In the hinged waist belt of a pack-carrying exoskeleton, the hinges grow heavier toward the back. This link joins the hip mount, which has a light hinge, to the first heavy link behind it. The yearly need is 200.

Measured from the front pin axis at mid-height:
- Front: the hip mount has three knuckles, 8 mm thick. The middle one spans 5 mm above and below the datum, and the outer ones run from 15 to 23 mm. The pin is 4 mm g6.
- Rear: the pin axis is parallel, 34 mm behind. The neighbour has one knuckle, 33.7 mm high and 12 mm thick, on a 6 mm g6 pin.
- Each pin has 46.2 mm between its head and its clip.
- Both neighbours' knuckles are fully rounded about the pins.
- Tilting moment on the pins: 23 N m in front, 35 N m at the rear.
- As worn, the belt is bent 21° at the front pin and 17° at the rear one. Each hinge turns 15° either way from there when the belt is put on.
- Outdoor use, wet and muddy; pins greased. Keep it light.

Two different hinges have to meet in one short piece. I mill it from 7075 and hard-anodise it all over, so the greased pins run directly in the coated bores.

The body is 8 mm thick, to suit the front hinge, and steps up to 12 mm at 25 mm from the front pin. That is 2 mm ahead of the slot for the rear knuckle, so the two rear knuckles share a full-height root.

In front there are two knuckles, 9.7 mm high. Their outer bore ends are relieved for 1.5 mm against edge pressure. The 8.2 mm lengths left stand 18.5 mm apart between centres and take 23,000 / 18.5 = 1,240 N each, or 38 MPa on the 4 mm pin. At the rear, the 6 mm high knuckles, 40 mm apart, take 875 N each, or 26 MPa inside the bore's lead-in.

One shallow recess and two 8 mm holes lighten the middle.

The slots reach 1 mm past the tips of the neighbours' knuckles, so their corners have a radius of 1 mm, which starts level with the tips. A 1.6 mm radius would start 0.6 mm short of them: under the pack's weight the knuckle edges would ride on it, with 0.12 mm still open between the faces that should bear. The neighbours' slots, which take this link's knuckles, need the same change. I ask the designers of the hip mount and of the heavy link behind to bring their corner radius down from 1.6 to 1 mm; until they do, this link's knuckle edges ride on it.

CAD program (OpenSCAD, mm):

```openscad
/*
Belt step link. The link behind the hip mount: its rear end thickens for a heavy hinge.

Its origin is on the front pin's axis at mid-height, with x toward the rear pin and z along the pins.
*/

$fn = 96;
eps = 0.01;

BELT_H = 46;
BELT_T = 8;
LINK_PITCH = 34;
REAR_T = 12;
REAR_STEP = 25;  // the links behind the hip carry the pack; the first thickens so far from its front pin
BELT_PIN_PLAY = 0.08;
LIGHT_KNUCKLES = [[-15, -5], [5, 15]];
LIGHT_RELIEF = 1.5;
LIGHT_PIN = 4;
HEAVY_KNUCKLES = [[-17, 17]];
HEAVY_PIN = 6;
KNUCKLE_GAP = 0.15;
NOTCH_PLAY = 1;
NOTCH_R = 1;  // the corner radius is no larger than the play, or the neighbours' knuckle edges would ride on it
BORE_RELIEF = 0.3;  // the two front knuckles are drilled so much over their pin at their outer ends, which keeps the pin off the bore's edge
VENT_D = 8;
VENT_Z = 9;
RECESS_W = 14;
RECESS_L = 34;
RECESS_DEEP = 1.5;
LEAD_IN = 0.4;

// The spaces between the front knuckles and beyond them, where the neighbour's knuckles turn
FRONT_GAPS = [
    [-BELT_H, LIGHT_KNUCKLES[0][0]],
    [LIGHT_KNUCKLES[0][1], LIGHT_KNUCKLES[1][0]],
    [LIGHT_KNUCKLES[1][1], BELT_H]
];
FRONT_NOTCHES = [for (g = FRONT_GAPS) [g[0] - KNUCKLE_GAP, g[1] + KNUCKLE_GAP]];


// A through hole for a pin, with a lead-in at both ends.
module seat(d, length) {
    r = d / 2;
    mouth = r + LEAD_IN + eps;
    end = length / 2;
    rotate_extrude()
        polygon([
            [0, -end - eps], [mouth, -end - eps], [r, -end + LEAD_IN],
            [r, end - LEAD_IN], [mouth, end + eps], [0, end + eps]
        ]);
}

// A side view (x, z) as a slab t thick in y.
module across(t) {
    rotate([90, 0, 0])
        linear_extrude(height = t, center = true)
            children();
}

// Cutter for the knuckles at the end whose pin stands at x; way points out of the link.
module hinge_end(x, way, t, notches, pin) {
    reach = t / 2 + NOTCH_PLAY;
    root = x - way * reach;
    tip = x + way * reach;
    for (n = notches)
        across(2 * reach)
            hull() {
                for (z = [n[0] + NOTCH_R, n[1] - NOTCH_R])
                    translate([root + way * NOTCH_R, z])
                        circle(r = NOTCH_R);
                translate([min(root + way * NOTCH_R, tip), n[0]])
                    square([2 * reach - NOTCH_R, n[1] - n[0]]);
            }
    translate([x, 0, 0])
        seat(pin + BELT_PIN_PLAY, BELT_H);
}

// Drilled at the two outer ends of the front knuckles, with a 118 degree point.
module bore_reliefs() {
    r = (LIGHT_PIN + BORE_RELIEF) / 2;
    end = LIGHT_KNUCKLES[1][1] - KNUCKLE_GAP;
    bottom = end - LIGHT_RELIEF;
    for (a = [0, 180])
        rotate([a, 0, 0])
            rotate_extrude()
                polygon([
                    [0, bottom - r * tan(90 - 118 / 2)], [r, bottom],
                    [r, end + 0.5], [0, end + 0.5]
                ]);
}

// The link's blank: a flat bar with fully rounded edges about its two pins, thicker from the step on.
module belt_bar() {
    linear_extrude(height = BELT_H, center = true) {
        hull()
            for (x = [0, REAR_STEP])
                translate([x, 0])
                    circle(d = BELT_T);
        hull() {
            translate([REAR_STEP, -REAR_T / 2])
                square([LINK_PITCH - REAR_STEP, REAR_T]);
            translate([LINK_PITCH, 0])
                circle(d = REAR_T);
        }
    }
}

module belt_recess() {
    reach = (RECESS_L - RECESS_W) / 2;
    translate([LINK_PITCH / 2, -BELT_T / 2, 0])
        across(2 * RECESS_DEEP)
            hull()
                for (z = [-reach, reach])
                    translate([0, z])
                        circle(d = RECESS_W);
    for (z = [-VENT_Z, VENT_Z])
        translate([LINK_PITCH / 2, 0, z])
            rotate([90, 0, 0])
                cylinder(d = VENT_D, h = BELT_T + 2, center = true);
}


difference() {
    belt_bar();
    hinge_end(0, -1, BELT_T, FRONT_NOTCHES, LIGHT_PIN);
    bore_reliefs();
    hinge_end(LINK_PITCH, 1, REAR_T, HEAVY_KNUCKLES, HEAVY_PIN);
    belt_recess();
}
```
